Cables cross from a control cabinet to a robot cell on a tray, which rests on a 38.1 mm square stainless tube. At the cell, the tube needs an end fixing to a sheet wall.

- The tube meets the wall level but 20° off square, and its end is cut to suit.
- The wall is 3 mm steel sheet with two M6 rivet nuts, 45 and 85 mm below the tube's centre.
- The other end of the tube stands on its own post. This end carries about 100 N of tray and cables, or 300 N if someone leans a ladder on it.
- The screws are driven from the tube's side, after the tray frame has been lifted into place.

A flat plate welded across the tube's end is enough. It is laser-cut from 6.35 mm stainless 304, the tube's own steel, so the weld needs no special filler.

Cut at 20°, the tube's end is 40.5 mm wide. A 60 mm plate leaves nearly 10 mm on each side for the fillet weld, and 7 mm above. The plate then runs on downward to a height of 126 mm, because both screws lie below the tube. The upper one is 26 mm under the tube's lower face, so a driver reaches it straight on.

The holes are 6.6 mm, and the plate ends 15 mm below the lower one. Straight down, even 300 N is only 150 N of shear on each M6 screw. A leaning ladder pushes sideways, though, and both screws lie below the tube: 300 N then puts 300 × 85 / 40 = 640 N on the upper screw and 300 × 45 / 40 = 340 N on the lower one. An M6 screw stands more than 5 kN in shear, so two are still enough. The thickness keeps the plate flat after welding and spreads the load over the thin wall. Corners have an 8 mm radius, since fitters handle the frame overhead.

CAD program (FreeCAD, mm):

```python
"""Tray flange."""

import FreeCAD as App
import Part
from FreeCAD import Vector

PLATE = 6.35
CLEAR = {3: 3.4, 4: 4.5, 5: 5.5, 6: 6.6, 8: 9, 10: 11, 12: 13.5}
TRAY_HOLES = (-45, -85)


def drill(shape, where, d, depth):
    holes = [Part.makeCylinder(d / 2, depth, point - Vector(0, 0, depth)) for point in where]
    return shape.cut(holes)


def slab(w, h, r, z0, z1, middle=(0, 0)):
    """A rectangle with round corners."""
    x, y = middle
    box = Part.makeBox(w, h, z1 - z0, Vector(x - w / 2, y - h / 2, z0))
    corners = [e for e in box.Edges if abs(e.Vertexes[0].Z - e.Vertexes[1].Z) > 1e-6]
    return box.makeFillet(r, corners)


TRAY_FLANGE_SPOTS = [Vector(0, z, 0) for z in TRAY_HOLES]

plate = slab(60, 126, 8, -PLATE, 0, (0, -37))
plate = drill(plate, TRAY_FLANGE_SPOTS, CLEAR[6], PLATE)

result = plate
Part.show(result)
```
